- Gives a 4.5 kg robot vacuum its grip on hard floors, carpet and door sills.
- Sits on an ABS hub, 15 mm wide and about 59.8 mm across. Round the hub's middle runs a rib 0.9 mm high and 2.4 mm wide, with ten gaps of 4 mm.
- Rolling diameter 70 mm, which the robot's distance count relies on.
- From the hub's middle plane the gearbox is 8.6 mm away on one side and a bracket 10 mm on the other. A motor can passes 37.5 mm from the axle, and the bracket's edge comes to 37.2 mm from it when the wheel is fully dropped.
- Carries 18 N, with up to 17 N of thrust either way and 18 N sideways.
- No glue that needs time to cure.
- 200,000 a year.

The tyre has to stay on under thrust in both directions without glue. I mould TPE straight over the hub as a second shot: it bonds to the ABS and fills the rib's ten gaps, which then act as keys.

The outside is 70 mm at the middle, with slight draft to both sides, and the width is the hub's 15 mm. That leaves 1.1 mm to the gearbox, 2.5 mm to the bracket at its side and 2.5 mm to the motor. When the wheel is fully dropped, the tread is 2.2 mm from the bracket's edge.

For carpet and sills it has lugs, in two rows of 20. The notches are 2.3 mm deep and 5.7 to 5.9 mm wide at the mouth, so each lug is about 5 mm long at the tread. The rows are half a pitch apart, so a lug of one row stands beside a notch of the other and the wheel rolls more evenly on hard floors. Each row is open to its own side, so the mould can part between them.

Under the notches 2.8 mm of rubber remains, and 1.9 mm over the rib.

CAD program (build123d, mm):

```python
"""Tyre, drawn about the axle: z = 0 is its face toward the gearbox, and the hub's middle plane lies at z = -7.5."""

import math
from build123d import *

def polar(radius, angle, centre=(0, 0)):
    return centre[0] + radius * math.cos(math.radians(angle)), centre[1] + radius * math.sin(math.radians(angle))


def lean(height, angle):
    """How far a drafted wall moves over its height."""
    return height * math.tan(math.radians(angle))


DRAFT = 1
CENTRES, STAGE_WAYS = [12.5, 12.75, 15, 14.7], [70.5, 114, 71, 110.5]  # distances and directions between the gearbox's shafts
AXES = [(0, 0)]  # the gearbox's shafts; the last is the axle, at the origin, and the only one used here
for apart, way in zip(CENTRES[::-1], STAGE_WAYS[::-1]):
    AXES.insert(0, polar(apart, way, AXES[0]))
OUTPUT_AT = AXES[4]
TYRE_R, TYRE_W, LUGS, NOTCH_DEPTH, NOTCH_FLOOR, NOTCH_MOUTH, TYRE_EDGE_R = 35, 15, 20, 2.4, 4.6, 6, 0.5
HUB_R = 29.8
HUB_WALL = 1.6
KEY_H, KEY_W, KEY_GAP, KEYS = 1, 2.4, 4, 10  # rib that the tyre is keyed to
UP = (Align.CENTER, Align.CENTER, Align.MIN)


def post(at, radius, start, end, draft=DRAFT, mode=Mode.ADD):
    """A round boss or hole along z that has its radius at start and narrows toward end."""
    tip = radius - lean(abs(end - start), draft)
    with Locations((*at, min(start, end))):
        if draft:
            Cone(*((radius, tip) if end > start else (tip, radius)), abs(end - start), align=UP, mode=mode)
        else:
            Cylinder(radius, abs(end - start), align=UP, mode=mode)


def drafted(sketch, start, end, draft=DRAFT, mode=Mode.ADD):
    """An extrusion along z that has the sketch's outline at start and narrows toward end."""
    prism = extrude(sketch, abs(end - start), dir=(0, 0, 1), taper=draft, mode=Mode.PRIVATE)
    add(Pos(0, 0, start) * (prism if end > start else prism.mirror(Plane.XY)), mode=mode)


def key_rib():
    """The interrupted rib round the hub's middle."""
    with BuildSketch(Plane.XY.offset(-TYRE_W / 2)) as ring:
        Circle(HUB_R + KEY_H)
        Circle(HUB_R - HUB_WALL / 2, mode=Mode.SUBTRACT)
        with PolarLocations(HUB_R, KEYS, 180 / KEYS):
            Rectangle(4 * HUB_WALL, KEY_GAP, mode=Mode.SUBTRACT)
    return ring.sketch


def hub_drum():
    """The face that hub and tyre share."""
    with BuildPart() as drum:
        for side in (0, -TYRE_W):
            post(OUTPUT_AT, HUB_R + lean(TYRE_W / 2, DRAFT), -TYRE_W / 2, side)
        extrude(key_rib(), KEY_W / 2, both=True)
    return drum.part


floor = TYRE_R - NOTCH_DEPTH
with BuildPart() as tyre:
    for side in (0, -TYRE_W):
        post(OUTPUT_AT, TYRE_R, -TYRE_W / 2, side)
    rims = tyre.edges().filter_by(GeomType.CIRCLE).sort_by(Axis.Z)
    fillet([rims[0], rims[-1]], TYRE_EDGE_R)

    # Two rows of lugs, half a pitch apart
    for side, start in ((0, 0), (-TYRE_W, 180 / LUGS)):
        with BuildSketch() as notches:
            with PolarLocations(floor, LUGS, start):
                Polygon((0, -NOTCH_FLOOR / 2), (2 * NOTCH_DEPTH, NOTCH_FLOOR / 2 - NOTCH_MOUTH), (2 * NOTCH_DEPTH, NOTCH_MOUTH - NOTCH_FLOOR / 2), (0, NOTCH_FLOOR / 2), align=None)
        drafted(notches.sketch, side, -TYRE_W / 2, mode=Mode.SUBTRACT)
    add(hub_drum(), mode=Mode.SUBTRACT)

result = tyre.part
```
